- Closes the right gear train of a toy robot and bears the outer end of its shafts.
- Datum: wheel axle's centre line and the gear frame's outer face. x outward, y to the tail, z up. All mm.
- Fixed 1.5 pins (y, z; end x): (8.0, 6.2; 17.0), (18.4, 8.1; 13.2), (20.0, −0.9; 10.7). Gears on them end at x 15.1, 11.0 and 7.0; tip radii 8.4, 7.35, 7.35.
- Axle: collar 4.5 across; its gear, tip radius 7.9, ends at x 15.1; the wheel begins at x 19.2.
- Motor pinion at (28.5, 2.4).
- Frame pegs, 2 across: (−8, 8.6), (35.5, −7). Holes for 2 × 6 screws: (−7.8, 15.2), (34.8, 14.6).
- An optical fork, 4.2 along y, comes down at y 18.4 to z 11.6, out to x 8.5.
- Room: z −10.7 to 18.2.
- A rib of the base backs the cover's foot: its face is at x 16.8, from y −17 to 22 and up to z −5.
- Load: 78 N radial from the axle.
- Keep grease in and hair out.
- 50,000 a year.

One moulding is both lid and bearing plate, so the shafts' outer ends are placed by one tool. ABS is enough: the axle's 78 N on a greased bore 4.6 across and, past its chamfer, 3.5 long is 78 / (4.5 × 3.5) = 5.0 MPa.

A flange 1.6 thick lies on the frame. Two peg holes locate it and two screws hold its top. From it rises a hood that wraps the gears with 0.65 of room at the frame, 0.52 at the far end, and a 1.2 side wall. This keeps grease in, and the only large opening is the window for the fork. The axle's 78 N acts 17.2 out from the frame and pries the cover's foot outward with 78 × 17.2 = 1,340 N mm. The screws are too near the top edge to resist that well, so the base's rib, 0.1 from the hood, backs the foot.

Inside, bosses reach to 0.15 from the two shorter gears and limit their end float. The pins enter bores of 1.6. The axle's boss ends 0.15 from the wheel, which sets the axle's float the same way. All bores run along the draw, and those for pins and axle have chamfered mouths, so that the pins find them blind.

CAD program (build123d, mm):

```python
"""Right gear cover. Drawn with x to the tail, y up and -z outward; the brief's datum lies at (10, 16, -15.3).

Where a comment says (y, z), these are the brief's directions, counted from the program's origin.
"""

import functools
import math
from build123d import *

def sin(degrees):
    return math.sin(math.radians(degrees))


def cos(degrees):
    return math.cos(math.radians(degrees))


def tan(degrees):
    return math.tan(math.radians(degrees))


def toward(start, distance, angle):
    return start[0] + distance * cos(angle), start[1] + distance * sin(angle)


LEFT, RIGHT = SIDES = 1, -1
DRAFT = 0.5
SMALL_CLEAR = 2.3
FLOOR_Z = 5.3
MODULE = 0.5
CENTRE_PLAY = 0.1
STAGES = [(30, 10, 0.3, 38), (32, 10, 0.3, 10), (28, 8, 0.4, -80), (28, 8, 0.4, None)]
MOTOR_BEARING = {LEFT: 159, RIGHT: 21}  # the motors lie one behind the other
CENTRES = [MODULE * (wheel + pinion) / 2 + CENTRE_PLAY for wheel, pinion, _, _ in STAGES]
TYRE_D = 32
WHEEL_W = 7
TRACK = 76
AXLE = (10, TYRE_D / 2)  # (y, z), as all shafts
THIRD = toward(AXLE, CENTRES[0], STAGES[0][3])
SECOND = toward(THIRD, CENTRES[1], STAGES[1][3])
FIRST = toward(SECOND, CENTRES[2], STAGES[2][3])
MOTOR = {side: toward(FIRST, CENTRES[3], MOTOR_BEARING[side]) for side in SIDES}
FIRST_X = (16.1, 18.7, 22.3)
SECOND_X = (19.6, 21.6, 26.3)
THIRD_X = (23.5, 25.9, 30.4)
END_FLOAT = 0.15
PIN_L = 12
GEAR_BORE = 1.6
PIN_BOSS = 3.8
GEAR_PINS = [(FIRST, 14), (SECOND, 16.5), (THIRD, 20.3)]  # shaft, inner end
AXLE_PLAY = 0.1
AXLE_D = 4.5
WHEEL_X = TRACK / 2 - WHEEL_W / 2
CLUTCH_R = 5.3
PLATE_OUT = 15.3
DECK_Z = 28.55
DECK_TOP = 30
FRAME_FRONT = -0.45
FRAME_REAR = 47.9
FOOT_Z = 12
FOOT_TOP = 13.6
DECK_MID, FOOT_MID = (DECK_Z + DECK_TOP) / 2, (FOOT_Z + FOOT_TOP) / 2
COVER_FLANGE, COVER_WALL, COVER_IN, COVER_OUT, COVER_BOSS_OUT, GEAR_ROOM = 1.6, 1.2, 30.55, 32, 33.4, 0.65
COVER_SCREWS, COVER_PEGS, PEG_D = [(2.2, 31.2), (44.8, 30.6)], [(2, 24.6), (45.5, 9)], 2
MAIN_Z = 34.2
FORK_X = (SECOND_X[0] + SECOND_X[1]) / 2
FORK_W = 6.4
FORK_T = 4.2
FORK_TIP = 27.6


def post(d, x, y, z0, z1, draft=DRAFT):
    plane, height = Plane((x, y, z0), z_dir=(0, 0, z1 - z0)), abs(z1 - z0)
    return Solid.make_cone(d / 2, d / 2 - height * tan(draft), height, plane) if draft else Solid.make_cylinder(d / 2, height, plane)


def prism(sketch, z0, z1, draft=DRAFT):
    solid = Solid.extrude(sketch.face(), (0, 0, abs(z1 - z0)))
    if draft:
        solid = solid.draft([face for face in solid.faces() if face.bounding_box().size.Z > 0.01], Plane.XY, draft)
    return Pos(0, 0, z0) * (solid if z1 > z0 else solid.mirror(Plane.XY))


def oblong(x0, x1, y0, y1, r=0):
    with BuildSketch() as sketch:
        with Locations(((x0 + x1) / 2, (y0 + y1) / 2)):
            RectangleRounded(abs(x1 - x0), abs(y1 - y0), r) if r else Rectangle(abs(x1 - x0), abs(y1 - y0))
    return sketch.sketch


def rib(x0, x1, y0, y1, z0, z1, r=0, draft=DRAFT):
    return prism(oblong(x0, x1, y0, y1, r), z0, z1, draft)


def lead_in(d, x, y, z, way, size=0.3):
    """The chamfer at the mouth of a hole that runs from z along way."""
    return post(d + 2 * size, x, y, z, z + way * (size + 0.1), 45)


def polygon(corners, r=0):
    with BuildSketch() as sketch:
        with BuildLine():
            Polyline(corners, close=True)
        make_face()
        if r:
            fillet(sketch.vertices(), r)
    return sketch.sketch


def tip_radius(teeth, shift):
    """The wheels' teeth are a tenth of a module longer than standard, to stay in mesh with the play of their pins."""
    return MODULE * (teeth / 2 + min(1.1 + shift, 1.3))


def plate_outline(bottom, top):
    """The frame's side plates and the covers' flanges, in (y, z)."""
    return polygon([(2, bottom), (FRAME_REAR - 0.2, bottom), (FRAME_REAR, FOOT_MID), (FRAME_REAR - 0.3, top - 2), (FRAME_REAR - 2.3, top), (FRAME_FRONT + 2, top), (FRAME_FRONT + 0.1, top - 2), (FRAME_FRONT, DECK_MID), (FRAME_FRONT + 0.25, bottom + 2.7)])


def blister(grow):
    """The outline that wraps the gear train, in (y, z)."""
    tips = [tip_radius(wheel, -shift) for wheel, _, shift, _ in STAGES]
    rounds = [(AXLE, tips[0]), (FIRST, tips[3]), (MOTOR[RIGHT], tip_radius(*STAGES[3][1:3])), (SECOND, tips[2]), (THIRD, tips[1])]
    normals = [math.degrees(math.atan2(b[1] - a[1], b[0] - a[0]) - math.acos((ra - rb) / math.dist(a, b))) for (a, ra), (b, rb) in zip(rounds, rounds[1:] + rounds[:1])]
    with BuildSketch() as sketch:
        with BuildLine():
            for k, (centre, r) in enumerate(rounds):
                following, next_r = rounds[(k + 1) % len(rounds)]
                CenterArc(centre, r + grow, normals[k - 1], (normals[k] - normals[k - 1]) % 360)
                Line(toward(centre, r + grow, normals[k]), toward(following, next_r + grow, normals[k]))
        make_face()
    return sketch.sketch


@functools.cache
def make_left_gear_cover():
    """The right cover's mirror image: x to the tail, y up and z outward."""
    flange, ends = PLATE_OUT + COVER_FLANGE, [faces[2] + END_FLOAT for faces in (FIRST_X, SECOND_X, THIRD_X)]
    with BuildPart() as cover:
        add(prism(plate_outline(FLOOR_Z + 0.15, MAIN_Z - 0.3), PLATE_OUT, flange, 0))
        add(prism(blister(GEAR_ROOM + COVER_WALL), flange, COVER_OUT))
        fillet(cover.edges().group_by(Axis.Z)[-1], 0.8)
        add(prism(blister(GEAR_ROOM), PLATE_OUT, COVER_IN), mode=Mode.SUBTRACT)
        add([post(PIN_BOSS, *FIRST, COVER_IN, ends[0]), post(PIN_BOSS, *SECOND, COVER_IN, ends[1])])
        add([post(PIN_BOSS + 0.4, *THIRD, COVER_OUT, COVER_BOSS_OUT), post(AXLE_D + 3, *AXLE, COVER_OUT, WHEEL_X - END_FLOAT)])
        add([post(GEAR_BORE, *shaft, end, inner + PIN_L + 0.2, 0) for (shaft, inner), end in zip(GEAR_PINS, ends)], mode=Mode.SUBTRACT)
        add([lead_in(GEAR_BORE, *shaft, end, 1, 0.25) for (shaft, _), end in zip(GEAR_PINS, ends)], mode=Mode.SUBTRACT)
        add([post(AXLE_D + AXLE_PLAY, *AXLE, COVER_IN, WHEEL_X, 0), lead_in(AXLE_D + AXLE_PLAY, *AXLE, COVER_IN, 1)], mode=Mode.SUBTRACT)
        add(post(2 * CLUTCH_R + 3, *AXLE, COVER_IN, COVER_IN + 0.4, 0).cut(post(2 * CLUTCH_R - 1, *AXLE, COVER_IN, COVER_OUT, 0)), mode=Mode.SUBTRACT)  # clears the output gear's gate
        with Locations(*COVER_SCREWS):
            Hole(SMALL_CLEAR / 2)
        with Locations(*COVER_PEGS):
            Hole(PEG_D / 2 + 0.08)
        add(fork_window(), mode=Mode.SUBTRACT)
    return cover.part


def fork_window():
    half = FORK_T / 2 + 0.8
    return rib(SECOND[0] - half, SECOND[0] + half, FORK_TIP, MAIN_Z + 2, PLATE_OUT, FORK_X + FORK_W / 2 + 0.4, draft=3.5)


with BuildPart() as cover:
    add(make_left_gear_cover())
    mirror(about=Plane.XY, mode=Mode.REPLACE)

result = cover.part
```
